A robot's wrist joint needs a body that holds its frameless motor true to a strain wave gear and passes a 76 mm bore at assembly. Measured back from the gear ring's rear face: the ring is 70 mm across, with twelve M3 screws on 62 mm that reach 5 mm, and an O-ring on it needs this part to start 3.15 mm before the datum; a 30 × 42 × 7 mm bearing starts at 1.1 mm, under a retainer with four M3 screws on 49 mm; the 60 mm stator core lies from 16 to 26 mm, its windings 56.4 mm across and 4.5 mm longer each way; a plate 62.02 mm across is pressed in from 31.5 to 40.5 mm, with three radial M3 threads at 35.25 mm. A 6 × 5 mm cable bundle turns outward at 43 mm, 36 mm from the axis; motor torque stays under 1.5 N m, and the year's need is 1,500.

Two diameters compete here: the gear needs a wide front, and the cable bundle needs room at the back. So I turn a stepped cup from 6061-T6. The front is 75 mm across, for the gear pocket and its screws. After 12 mm it steps down to a 67 mm barrel, whose end lies inside the bundle's 36 mm radius; at 75 mm it would stand under the cables where they turn.

The 8 mm end wall has twelve blind M3 threads, 6 mm deep, because they lie in line with the barrel's wall. The bearing seat is 6.9 mm deep, so the bearing stands 0.1 mm proud for its retainer, and a 1.1 mm lip stops it in front.

The stator is bonded in a 60.06 mm bore with 3.5 mm of wall round it. At the rear a 62 mm bore grips the plate by 0.02 mm, and three countersunk holes take its screws.

The model, in build123d:

```python
"""Small motor carrier. z runs along the axis toward the rear, and the brief's datum, the gear ring's rear face, lies at z = -5.5.
The sizes and places below serve the whole arm; this part uses only some of them."""

import math
from dataclasses import dataclass
from types import SimpleNamespace as Sizes
from build123d import *

UPPER_ARM, FOREARM = 610, 586  # axis to axis
SHOULDER_HEIGHT = 143
ELBOW_STEP = 178  # from the upper arm's plane back to the forearm's
ARM_DIP, FOREARM_RISE, WRIST_DIP = 0.7, 28.7, 3  # degrees from level
LARGE = Sizes(
    name="Large", r=77, end=-89, cap_at=76, cap_top=102, port=94.5, port_r=75, seam=-95.5, rim=6, band=11, blend=6,
    cap_wall=2.5, cap_edge=8, panel_r=59, panel_deep=1.5, cap_screw_r=67.5, cap_screw=(4, 10), cap_boss_r=6.3, cap_sink_r=4,
    wall=4.5, mouth_r=73.5, ledge=-66, ledge_t=12, ledge_r=62, lip_at=66, lip_r=63.5, collar_at=78, collar_r=64,  # inside of the housing
    pilot_r=68, pilot_play=0.035, spigot_r=60, seam_screws=24, seam_screw=(4, 14), seam_screws_at=5.6, dowel=(3, 12), dowel_r=71.3,  # under the seam band
    seal_w=4, disc_t=8.5, tube_r=13, bore_r=11, collar_t=8, cup_dowel=16, lead=1,  # output
    roller=Sizes(bore_r=27.5, r=60, w=15, pitch_r=42.5, d=6, holes=8, inner_r=32.5, outer_r=52.5, sink=5.4, grams=(631, 369), kn=29.5),
    gear=Sizes(size=32, ratio=120, r=55, w=14, holes=16, holes_r=50, pitch_r=40.6, cup=24, boss_r=26, boss_t=7, boss_bore_r=13, boss_holes=8, boss_holes_r=20, boss_m=8, web=6, seal_r=21, grams=(445, 178, 242), mean=281, peak=459),
    motor=Sizes(r=57.5, stack=25, ends=6.5, gap_r=43.5, bore_r=36, rim=2.8, slots=24, poles=28, grams=(549, 370, 367), torque=4.3, amps=28, rpm=2400),
    ball=Sizes(bore_r=20, r=26, w=7, grams=(15, 17), wave=2.4, wave_free=3.6, wave_t=0.6, newtons=100),
    tail=Sizes(bore_r=12.5, r=18.5, w=7, grams=(10, 11)),  # steadies the output shaft beside its encoder ring
    brake=Sizes(r=50, h=20, holes_r=44.5, seat_r=19, flat=17.5, screw=(4, 25), grams=(640, 70), torque=5, amps=0.5),
    m=5, carrier_screws=12, carrier_screw=20, gear_screw=40, roller_screw=20, flange_screw=20, cup_screw=40, cam_screw=12,  # thread and screw lengths
    carrier_t=8, body_r=61.5, case_r=61.5, front_t=10, front_lip=3.1, coil_gap=2, gear_sink=6.5, plate_t=10, plate_r=58.5, plate_grip=0.035, plate_screw=(3, 10), ring_seat_r=16.5, disc_r=28,
    pillar=18, board_r=58, board_hole_r=18, lead_r=49.5, motor_d=6, wire_d=2.6, pin_hole=2.7, motor_pitch=5, signal_pitch=2.5,
    power_d=4.5, supply_hole=3.6, harness_bend=17, saddle_r=52, throat=(66, 38),  # harness: a 6 mm2 core, its contact, and its way
    harness=(20, 10, 12, 6), motor_plug=(16, 7, 8, 5), brake_plug=(7, 5.5, 7, 6), encoder_plug=(17, 5.5, 7, 6), bore_plug_x=24, port_plug_x=38)  # sockets: wide, thick, long, and what the plug adds
SMALL = Sizes(
    name="Small", r=48, end=-50, cap_at=46, cap_top=68, port=61, port_r=45.5, seam=-53, rim=2.5, band=8.5, blend=3,
    cap_wall=2, cap_edge=7, panel_r=36, panel_deep=1, cap_screw_r=41.3, cap_screw=(3, 8), cap_boss_r=4.7, cap_sink_r=3.1,
    wall=3.5, mouth_r=45, ledge=-31, ledge_t=8, ledge_r=38, lip_at=39, lip_r=38.5, collar_at=48.5, collar_r=38,  # inside of the housing
    pilot_r=41, pilot_play=0.03, spigot_r=35.5, seam_screws=12, seam_screw=(3, 8), seam_screws_at=4.3, dowel=(2.5, 6), dowel_r=43,  # under the seam band
    seal_w=3, disc_t=4, tube_r=8, bore_r=6.5, collar_t=5, cup_dowel=12, lead=0.5,  # output
    roller=Sizes(bore_r=16, r=38, w=11, pitch_r=26, d=4, holes=6, inner_r=19, outer_r=34, sink=3.3, grams=(190, 107), kn=9.5),
    gear=Sizes(size=20, ratio=100, r=35, w=7.5, holes=12, holes_r=31, pitch_r=25.4, cup=21.5, boss_r=16, boss_t=4, boss_bore_r=8, boss_holes=8, boss_holes_r=12, boss_m=5, web=3.5, seal_r=16, grams=(130, 45, 103), mean=64, peak=107),
    motor=Sizes(r=30, stack=10, ends=4.5, gap_r=21.5, bore_r=16.5, rim=1.8, slots=18, poles=20, grams=(68, 70, 54), torque=0.5, amps=5.5, rpm=4000),
    ball=Sizes(bore_r=15, r=21, w=7, grams=(12, 13), wave=2, wave_free=2.8, wave_t=0.5, newtons=75),
    tail=Sizes(bore_r=7.5, r=10.5, w=4, grams=(1.7, 1.7)),
    brake=Sizes(r=30, h=12, holes_r=26.5, seat_r=14, flat=12.5, screw=(3, 16), grams=(150, 18), torque=0.8, amps=0.3),
    m=3, carrier_screws=6, carrier_screw=16, gear_screw=25, roller_screw=14, flange_screw=12, cup_screw=25, cam_screw=10,  # thread and screw lengths
    carrier_t=8, body_r=37.5, case_r=33.5, front_t=8, front_lip=1.1, coil_gap=3.5, gear_sink=9.5, plate_t=7.5, plate_r=31, plate_grip=0.01, plate_screw=(3, 8), ring_seat_r=12, disc_r=20,
    pillar=8, board_r=35, board_hole_r=10.5, lead_r=26, motor_d=3.5, wire_d=1.6, pin_hole=1.7, motor_pitch=3.5, signal_pitch=1.25,
    power_d=2.2, supply_hole=1.7, harness_bend=9, saddle_r=28.5, throat=(36, 37.5),  # harness: a 1.5 mm2 core, its contact, and its way
    harness=(11, 5.5, 8, 4), motor_plug=(11, 4.5, 6, 3), bore_plug_x=16, port_plug_x=24.5)
FIT = 0.01
BOND = 0.03
BAND_T = 0.5
SPIGOT_H = 5
SQUEEZED = 1.2
HEAD_SUNK = 0.2  # countersunk heads lie this far under a round face
SEAL_STEP = 1
WHEEL_CLEAR = 1
BOARD_T = 1.6
EAR_T = 3
PLATE_SCREWS_AT = 80
MOTOR_LEAD_AT, ENCODER_LEAD_AT, BRAKE_LEAD_AT, WRIST_FEED_AT = 140, 256, 306, 230  # clear of the cap's bosses at 0, 120 and 240
RETAINER_SCREW = (3, 8)
BALL_SHOULDER = 1.5
PLATE_SUNK = 1.5
PLATE_RIM = 1.5
DISC_FLOAT = 0.5
SMALL.brake_plug, SMALL.encoder_plug, BUTTON_PLUG, TOOL_PLUG = ((2 + SMALL.signal_pitch * ways, 3.2, 4.2, 1.5) for ways in (2, 6, 6, 10))
TIE_OFF = 2.5
SADDLE_H = 6
SIGNAL_D = 1.5
LEAD_BEND = 3
G1_8, G1_4 = 9.73, 13.16  # pipe threads on the gun
PITCH = {3: 0.5, 4: 0.7, 5: 0.8, 6: 1, 8: 1.25, 10: 0.75, 25: 1.5, G1_8: 0.907, G1_4: 1.337}  # M10 and M25 are the sockets' fine threads
CLEAR = {3: 3.4, 4: 4.5, 5: 5.5, 6: 6.6, 8: 9}
POINT = math.tan(math.radians(20))  # cone of a 140 degree drill
for s in (LARGE, SMALL):  # the stack from the output to the board: each station is the lower face of its part
    s.band_r = s.port_r - BAND_T
    s.collar_deep = s.band - 0.5 + SQUEEZED  # the spigot's tip squeezes an O-ring on the collar's floor
    s.seal_at, s.seal_r = s.end + 0.3, s.mouth_r + SEAL_STEP
    s.disc_top = s.end + s.seal_w + 0.5
    s.face = s.disc_top - s.disc_t
    s.roller_at = s.disc_top + s.lead
    s.cup_at = s.roller_at + s.roller.w + 0.5
    s.spline_at = s.cup_at + s.gear.cup
    s.front_at = s.spline_at + s.gear.w
    s.ball_at = s.front_at + s.front_lip
    s.retainer_at, s.retainer_r, s.retainer_screws_r = s.ball_at + s.ball.w, s.ball.r + 8, s.ball.r + 3.5
    s.stack_at = s.front_at + s.front_t + s.coil_gap + s.motor.ends
    s.plate_at = s.stack_at + s.motor.stack + s.motor.ends + 2 * s.lead
    s.brake_at = s.plate_at + s.plate_t
    s.plate_top = s.brake_at + PLATE_SUNK + PLATE_RIM
    s.rear_ball_at = s.brake_at - s.ball.wave - s.ball.w
    s.hub_at, s.hub_top = s.brake_at + 0.15 * s.brake.h, s.brake_at + 0.6 * s.brake.h
    s.flats_at, s.flats_top = s.hub_at - DISC_FLOAT, s.hub_top + DISC_FLOAT
    s.reader_at = s.brake_at + s.brake.h
    s.ring_top = s.reader_at + 4
    s.tail_at = s.ring_top + 2
    s.tube_top = s.tail_at + s.tail.w
    s.board_at = s.reader_at + EAR_T + s.pillar
    s.shaft_at, s.shaft_bore_r = s.ball_at - 3, s.tube_r + 0.5
    s.cam_seat = s.shaft_at - s.gear.web
    s.cam_seal_top = s.cam_seat - 3.5
    s.track_at = s.cup_at + s.gear.boss_t + s.collar_t + WHEEL_CLEAR
    s.cap_in_r = s.r - s.cap_wall + 0.1
    s.seat_r = s.cap_in_r - 0.3
    s.seat_top = s.cap_at + SPIGOT_H
    s.carrier_screws_r = (s.ledge_r + s.mouth_r) / 2 - 0.1
    s.port_frame = Plane((s.port, 0, 0), x_dir=(0, 0, 1), z_dir=(1, 0, 0)).location  # a seam's frame: on the collar's face, z out of it, x toward the dowel
    s.loop_frame = Plane((0, 0, s.face), x_dir=(0, 1, 0), z_dir=(0, 0, -1)).location  # the harness loop's: on the output flange, z out of it, x toward the saddle
    s.saddle_place = s.loop_frame * Location((s.saddle_r, 0, 0), (0, 0, 90))
BASE_TOP = SHOULDER_HEIGHT + LARGE.seam
STUD_SUNK = 8
ARM_LENGTH = UPPER_ARM - 2 * LARGE.port
TUBE_AXIS = -(ELBOW_STEP + LARGE.seam)  # below the bend's collar


@dataclass
class Holes:
    """A pattern of equal holes. Each place lies on the face, with z out of it."""
    name: str
    places: list
    d: float  # for a thread, its major diameter
    depth: float
    kind: str = "drill"  # or "tap", "ream"
    blind: bool = False
    bore: tuple = None  # counterbore: diameter, depth
    sink: float = None  # diameter of a 90 degree countersink
    spare: float = 0  # drilled beyond the depth

    @property
    def core(self):
        return {"drill": self.d, "ream": round(self.d - 0.2, 1), "tap": self.d - PITCH.get(self.d, 0)}[self.kind]

    @property
    def drilled(self):
        return self.depth + (3 * PITCH[self.d] if self.blind and self.kind == "tap" else self.spare)


def polar(r, angle, z=0):
    return Vector(r * math.cos(math.radians(angle)), r * math.sin(math.radians(angle)), z)


def axial(r, count, z, start=0, way=1):
    """Places on a bolt circle, looking up (1) or down (-1)."""
    return [Location(polar(r, start + 360 * k / count, z), (0 if way > 0 else 180, 0, 0)) for k in range(count)]


def radial(r, count, z, start=0):
    """Places round a cylinder, looking outward."""
    return [Plane(polar(r, a, z), x_dir=(0, 0, 1), z_dir=polar(1, a)).location for a in (start + 360 * k / count for k in range(count))]


def drill(*patterns):
    """Cuts each pattern with the section of its tools: point, core, thread or reamed length, counterbore or countersink."""
    for h in patterns:
        r, lead = h.d / 2, 0.3
        floor = [(h.core / 2, -h.drilled), (h.core / 2, -h.depth)] if h.drilled > h.depth else []
        if h.bore:
            mouth = [(r, -h.bore[1]), (h.bore[0] / 2, -h.bore[1]), (h.bore[0] / 2, lead)]
        else:
            mouth = [(r, r - h.sink / 2), (h.sink / 2 + lead, lead)] if h.sink else [(r, lead)]
        with BuildPart(mode=Mode.PRIVATE) as tool:
            revolve(section([(0, -h.drilled - h.blind * h.core / 2 * POINT), *floor, (r, -h.depth), *mouth, (0, lead)]), Axis.Z)
        with Locations(*h.places):
            add(tool.part, mode=Mode.SUBTRACT)


def chamfered(corners):
    """The points of a closed outline; a corner (r, z, c) is broken by c."""
    points = []
    for before, here, after in zip(corners[-1:] + corners[:-1], corners, corners[1:] + corners[:1]):
        ends = [Vector(here[:2]) + (Vector(other[:2]) - Vector(here[:2])).normalized() * here[2] for other in (before, after)] if len(here) > 2 else [Vector(here)]
        points += [(round(p.X, 4), round(p.Y, 4)) for p in ends]
    return points


def section(corners, rounds=(), plane=Plane.XZ):
    """A half section to revolve; rounds: (number of the corner, radius)."""
    with BuildSketch(plane) as sketch:
        with BuildLine():
            Polyline(*chamfered(corners), close=True)
        make_face()
        for k, radius in rounds:
            fillet(vertices().sort_by_distance(corners[k][:2])[0], radius)
    return sketch.sketch


def turned(corners, *holes):
    with BuildPart() as part:
        revolve(section(corners), Axis.Z)
        drill(*holes)
    return part.part


def motor_carrier_section(s):
    front, back, wall = s.spline_at + (s.gear.w + SQUEEZED) / 2, s.brake_at + PLATE_SUNK, s.front_at + s.front_t
    coil, stator, lip, relief = s.motor.r - s.motor.rim + 1, s.motor.r + BOND, s.ball.r - BALL_SHOULDER, s.plate_at - 0.5
    neck = [(s.body_r, wall + 1, 0.5), (s.case_r, wall + 1)] if s.case_r < s.body_r else []
    return [(lip, s.front_at), (s.gear.r + FIT, s.front_at), (s.gear.r + FIT, front, 0.3), (s.body_r, front, 0.3), *neck, (s.case_r, back, 0.3), (s.plate_r, back, 0.3), (s.plate_r, relief),
            (stator, relief, 0.3), (stator, s.stack_at), (coil, s.stack_at), (coil, wall), (s.ball.r + FIT, wall, 0.5), (s.ball.r + FIT, s.ball_at), (lip, s.ball_at)]


def plate_screw_places(s, r):
    return radial(r, 3, s.plate_at + s.plate_t / 2, PLATE_SCREWS_AT)


def motor_carrier_holes(s):
    reach = s.roller_at + s.roller.w + s.gear_sink + s.gear_screw - s.front_at + 2 * PITCH[s.m]
    blind = s.gear.holes_r > s.motor.r - s.motor.rim - s.m / 2
    return [Holes("gear threads", axial(s.gear.holes_r, s.gear.holes, s.front_at, 180 / s.gear.holes, -1), s.m, reach if blind else s.front_t, "tap", blind),
            Holes("plate screws", plate_screw_places(s, s.case_r), CLEAR[3], s.case_r - s.plate_r + 0.5, sink=2.24 * 3 + 2 * HEAD_SUNK),
            Holes("retainer threads", axial(s.retainer_screws_r, 4, s.front_at, 0, -1), RETAINER_SCREW[0], s.front_t, "tap")]


BASE_SEAM = Location((0, 0, BASE_TOP), (0, 0, -90))
ARM_SEAMS = [Location(), Pos(0, 0, ARM_LENGTH) * Rot(180, 0, 0)]
TUBE_FRAME = Plane((0, 0, TUBE_AXIS), x_dir=(0, 0, -1), z_dir=(1, 0, 0)).location  # z along the tube
SIZE = [LARGE] * 3 + [SMALL] * 3
AT, OUT = [None] * 6, [None] * 6
BASE = Pos(0, 0, STUD_SUNK)  # the beam's face
AT[0] = OUT[0] = BASE * BASE_SEAM * Pos(0, 0, -LARGE.seam)
OUT[1] = AT[0] * LARGE.port_frame * Pos(0, 0, -LARGE.seam)
AT[1] = OUT[1] * Rot(0, 0, 90 + ARM_DIP)
ARM = AT[1] * LARGE.port_frame
AT[2] = ARM * ARM_SEAMS[1] * LARGE.port_frame.inverse()
OUT[2] = AT[2] * Rot(0, 0, FOREARM_RISE - ARM_DIP)
BEND = OUT[2] * Pos(0, 0, LARGE.seam)
TUBE = BEND * TUBE_FRAME
WRIST_SEAM = TUBE * Pos(0, 0, FOREARM - SMALL.port) * Rot(180, 0, 0)
AT[3] = WRIST_SEAM * SMALL.port_frame.inverse()
for j, turn in ((3, FOREARM_RISE + WRIST_DIP), (4, 180), (5, 180 + WRIST_DIP)):
    OUT[j] = AT[j] * Rot(0, 0, turn)
    if j < 5:
        AT[j + 1] = OUT[j] * Pos(0, 0, SMALL.seam) * SMALL.port_frame.inverse()
LARGE.at, LARGE.out, SMALL.at, SMALL.out = AT[:3], OUT[:3], AT[3:], OUT[3:]
LARGE.seams = [BASE * BASE_SEAM, AT[0] * LARGE.port_frame, ARM, AT[2] * LARGE.port_frame, BEND]
SMALL.seams = [WRIST_SEAM] + [frame * Pos(0, 0, SMALL.seam) for frame in SMALL.out]


def rising_r(s, d):
    """Where a lead comes up between the board's edge and the housing's lip."""
    return s.lip_r - d / 2 - 0.4


def at_edge(s, size, d, angle, face, side=1):
    """A socket that lies on a board's face, or under it, with its mouth outward and room for its lead to bend."""
    at = polar(rising_r(s, d) - LEAD_BEND * d - sum(size[2:]), angle, face + side * size[1] / 2)
    return Plane(at, x_dir=(0, 0, side), z_dir=polar(1, angle)).location


def upright(s, size, d, angle, face):
    """A socket that stands on the board, so that its plug goes in from above and is gripped over the housing's lip. Its lead arches over to the board's edge."""
    return Location(polar(rising_r(s, d) - 2 * LEAD_BEND * d, angle, face), (0, 0, angle + 180))


def lying(size, x, face):
    """A harness socket on a board's face; the back of its plug looks along x, and lies there."""
    return Plane((x - sum(size[2:]), 0, face + size[1] / 2), x_dir=(0, 0, 1), z_dir=(1, 0, 0)).location


for s, lead_socket in ((LARGE, upright), (SMALL, at_edge)):  # places in a joint's frame
    s.board_top = s.board_at + BOARD_T
    s.harness_places = [lying(s.harness, x, s.board_top) for x in (-s.bore_plug_x, s.port_plug_x)]
    s.tie_places = [Pos(TIE_OFF - s.bore_plug_x, 0, s.board_top)]
    s.roller_place = Pos(0, 0, s.roller_at + s.roller.w) * Rot(180, 0, 0)
    s.cam_seal_places = axial(0, 1, s.cam_seal_top, 0, -1)
    s.bush_places = axial(0, 1, s.face, 0, -1) + axial(0, 1, s.tube_top)
    s.motor_place = lead_socket(s, s.motor_plug, s.wire_d, MOTOR_LEAD_AT, s.board_top)
    s.brake_place = lead_socket(s, s.brake_plug, SIGNAL_D, BRAKE_LEAD_AT, s.board_top)
    s.encoder_place = lead_socket(s, s.encoder_plug, SIGNAL_D, ENCODER_LEAD_AT, s.board_top)
WRIST_FEED_TURN = Rot(0, 0, WRIST_FEED_AT - 180)
LARGE.tie_places += [Pos(LARGE.port_plug_x + TIE_OFF, 0, LARGE.board_top), WRIST_FEED_TURN * LARGE.tie_places[0]]
WIRING = [LARGE] * 2 + [SMALL] * 4  # the harness in each joint's shaft
FEEDS = [frame * WRIST_FEED_TURN if j == 2 else frame for j, frame in enumerate(AT)]  # its plug lies on -x of these
for s in (LARGE, SMALL):  # the ties round each size of harness: joint, what they go round, place
    s.ties = [tie for j in range(6) if WIRING[j] is s for tie in ((j, "board", FEEDS[j] * SIZE[j].tie_places[0]), (j, "saddle", OUT[j] * SIZE[j].saddle_place * Pos(0, 0, SADDLE_H)))]
LARGE.ties += [(j, "board", frame * LARGE.tie_places[1]) for j, frame in enumerate(LARGE.at)]

result = turned(motor_carrier_section(SMALL), *motor_carrier_holes(SMALL))
```
